- One of two posts that carry a laser scanner inside a robot's turret.
- Datum: top of the frame's bridge, midway between the posts; x outward, y to the rear, z up, in mm.
- Foot: M5 threads in the bridge at x 76, y ±26.
- Top: the turret's floor rests on the post at z 280. Scanner screws, M4, come down at x 38, y -30 and 0.
- The deck's opening leaves x up to 89 and y ±43; higher up, the turret's inside is at x 82.
- Lamp leads cross at y 0, z 246.
- The two posts carry 1.1 kg, with 0.7 g sideways when the robot skids.
- Sheltered from rain. 120 a year.

A Z of 3 mm 5052-H32 does the whole job: foot outward, wall at x 62, head inward under the turret's floor. It is laser-cut with two bends and tumbled.

It is 76 mm wide, which fits the deck's opening. Sideways is its soft direction. With both heads tied together by the scanner's seat, each post takes 3.8 N and gives 3.8 · 277³ / (12 · 70,000 · 171) = 0.6 mm, and a little more for the window in its wall, which I accept for a scanner that moves without tilting much.

The head has three M4 clinch nuts at y -30, 0 and 30, though each side uses two. With the third, the same post turned round serves the other side. A 36 x 60 mm window in the wall lets the lamp leads through.

The part in build123d (millimetres):

```python
"""Lidar post. Its head backs the turret's floor under the seat's gasket; of its three holes, each side uses the front two.
z runs from the ground here: the bridge's top, z 0 in the brief, lies at z 472."""

import math
from build123d import *

CLEAR = {2.5: 2.9, 3: 3.4, 4: 4.5, 5: 5.5, 6: 6.6}  # clearance holes, ISO 273 medium
CLINCH = {3: (4.2, 6.3, 1.5), 4: (5.4, 7.9, 2), 5: (6.4, 8.7, 2), 6: (8.7, 11, 4)}  # self-clinching nuts: shank, body, height
SHEET = 3
WALL = 3
DECK_Z = 475
FRAME_TOP = DECK_Z - WALL
TURRET_Y = -226
SLOT_Z = 755
POST_TOP = SLOT_Z - WALL
POST_X, POST_Y, POST_W, POST_FOOT, POST_LIP, POST_HOLES = 62, -208, 76, 76, 18, (-26, 26)  # lidar posts
SEAT_BOLTS = [(i * 38, v) for i in (1, -1) for v in (-12, POST_Y - TURRET_Y)]


def level(z):
    return Plane.XY.offset(z)


def side(x):
    """A plane that looks along +x; its sketch has y and z."""
    return Plane.YZ.offset(x)


def front(y):
    """A plane that looks along -y; its sketch has x and z."""
    return Plane.XZ.offset(-y)


def figure(plane, corners, inset=0):
    """A sketch through corners, drawn inset smaller all round."""
    points = [Vector(*c[:2]) for c in corners]
    hand = math.copysign(1, sum(a.cross(b).Z for a, b in zip(points, points[1:] + points[:1])))
    turns = []
    for k, corner in enumerate(corners):
        come, go = (points[k] - points[k - 1]).normalized(), (points[(k + 1) % len(points)] - points[k]).normalized()
        turn, size = math.atan2(come.cross(go).Z, come.dot(go)), corner[2] if len(corner) > 2 else 0
        tip = points[k] + (Vector(-come.Y, come.X) - come * math.tan(turn / 2)) * inset * hand
        run = max(size - inset * hand * math.copysign(1, turn), 0) * math.tan(abs(turn) / 2) if size > 0 else -size
        turns.append((tip - come * run, come if size > 0 else None, tip + go * run))
    with BuildSketch(plane) as sketch:
        with BuildLine():
            for k, (start, heading, end) in enumerate(turns):
                if (start - turns[k - 1][2]).length > 1e-6:
                    Line(turns[k - 1][2], start)
                if (end - start).length > 1e-6:
                    Line(start, end) if heading is None else TangentArc(start, end, tangent=heading)
        make_face()
    return sketch.sketch


def folded(plane, line, t, r=0):
    """The section of a sheet, t thick to the left of a line, bent at an inside radius of r or else t."""
    points, near, far, r = [Vector(*p) for p in line], [], [], r or t
    for k, point in enumerate(points):
        come = (point - points[k - 1] if k else points[1] - point).normalized()
        go = (points[k + 1] - point).normalized() if k + 1 < len(points) else come
        turn = math.atan2(come.cross(go).Z, come.dot(go))
        across = point + (Vector(-come.Y, come.X) - come * math.tan(turn / 2)) * t
        near.append((point.X, point.Y, (r + t if turn > 0 else r) * (abs(turn) > 1e-6)))
        far.append((across.X, across.Y, (r if turn > 0 else r + t) * (abs(turn) > 1e-6)))
    return figure(plane, near + far[::-1])


def pad(plane, w, h, r=0, at=((0, 0),)):
    """A sketch of rectangles with corner radius r."""
    with BuildSketch(plane) as sketch:
        with Locations(*at):
            if not r:
                Rectangle(w, h)
            elif 2 * r < min(w, h):
                RectangleRounded(w, h, r)
            else:
                SlotOverall(max(w, h), min(w, h), rotation=90 * (h > w))
    return sketch.sketch


def discs(plane, d, at=((0, 0),)):
    with BuildSketch(plane) as sketch:
        with Locations(*at):
            Circle(d / 2)
    return sketch.sketch


def cut(sketch, amount, both=False):
    extrude(sketch, amount, both=both, mode=Mode.SUBTRACT)


x, y = SEAT_BOLTS[0]
with BuildPart() as post:
    extrude(folded(front(0), [(POST_FOOT + 10, FRAME_TOP + SHEET), (POST_X, FRAME_TOP + SHEET), (POST_X, POST_TOP), (POST_LIP, POST_TOP)], SHEET), POST_W / 2, both=True)
    cut(discs(level(FRAME_TOP), CLEAR[5], [(POST_FOOT, v) for v in POST_HOLES]), SHEET)
    cut(discs(level(POST_TOP), CLINCH[4][0], [(x, way * (TURRET_Y + y - POST_Y)) for way in (1, 0, -1)]), -SHEET)
    cut(pad(side(POST_X), 36, 60, 12, [(0, 700)]), -SHEET)

result = post.part
```
